When the carriage of a ball guide is out of its base, nothing holds the loaded row of 4 mm balls on the open side. We need a keeper that travels with the carriage and also leads the balls smoothly out of the base's groove at each end.

The row runs straight for 83 mm between the centres of two turns. Measured from the line through those centres, ball centres are at 5.5 mm and ball backs at 7.5 mm; the turns have the same radii. The base's groove has a relief 1.5 mm wide behind the balls, with its bottom at 8.9 mm. The keeper must run in there without touching. Plastic caps at both ends can be slotted to hold it, up to 9.5 mm beyond each turn's centre. Ball forces are light. 3,000 a year, used in grease.

Only 1.4 mm of depth and 1.5 mm of width are free behind the balls, so the keeper is a round wire. At 0.8 mm it sits 0.1 mm behind the balls, leaves 0.5 mm to the bottom of the relief and 0.35 mm at each side.

It is straight for 83 mm and then follows each turn with a centre-line radius of 8 mm: 5.5 to the ball centre, 2 for the ball, 0.1 play and 0.4 for half the wire. Balls therefore leave the groove on a tangent, with no edge to catch them.

Each end wraps 120° and finishes in a 3 mm tail. Past 90° the wire heads back toward the middle, so once in the caps' slots it cannot slide lengthwise. All bends lie in one plane, which makes it a simple job on a wire bender. Hard 301 springs back to shape after a knock, and stress relief keeps the bends true.

The model, in CadQuery:

```python
"""Retaining wire. y = 0 runs through the middle of both turns."""

import math

import cadquery as cq

BALL_D = 4  # picked in steps of 0.002 for a preload of 0.002 across each pair of flanks
BALL_Y = 21
RETURN_Y = 10
TURN_R = (BALL_Y - RETURN_Y) / 2
SLIDER_L = 80
GUIDE_T = 1.5
TURN_X = SLIDER_L / 2 + GUIDE_T
WIRE_D, WIRE_PLAY, WIRE_WRAP, WIRE_TAIL = 0.8, 0.1, 120, 3
WIRE_R = TURN_R + BALL_D / 2 + WIRE_PLAY + WIRE_D / 2

wrap = math.radians(WIRE_WRAP)
mid_x, mid_y = TURN_X + WIRE_R * math.sin(wrap / 2), WIRE_R * math.cos(wrap / 2)
arc_x, arc_y = TURN_X + WIRE_R * math.sin(wrap), WIRE_R * math.cos(wrap)
tail_x = arc_x + WIRE_TAIL * math.cos(wrap)
tail_y = arc_y - WIRE_TAIL * math.sin(wrap)

path = (
    cq.Workplane("XY")
    .moveTo(tail_x, tail_y)
    .lineTo(arc_x, arc_y)
    .threePointArc((mid_x, mid_y), (TURN_X, WIRE_R))
    .lineTo(-TURN_X, WIRE_R)
    .threePointArc((-mid_x, mid_y), (-arc_x, arc_y))
    .lineTo(-tail_x, tail_y)
    .wire()
)

tail_end = cq.Plane(
    origin=(tail_x, tail_y, 0),
    xDir=(0, 0, 1),
    normal=(-math.cos(wrap), math.sin(wrap), 0),
)

result = cq.Workplane(tail_end).circle(WIRE_D / 2).sweep(path)
```
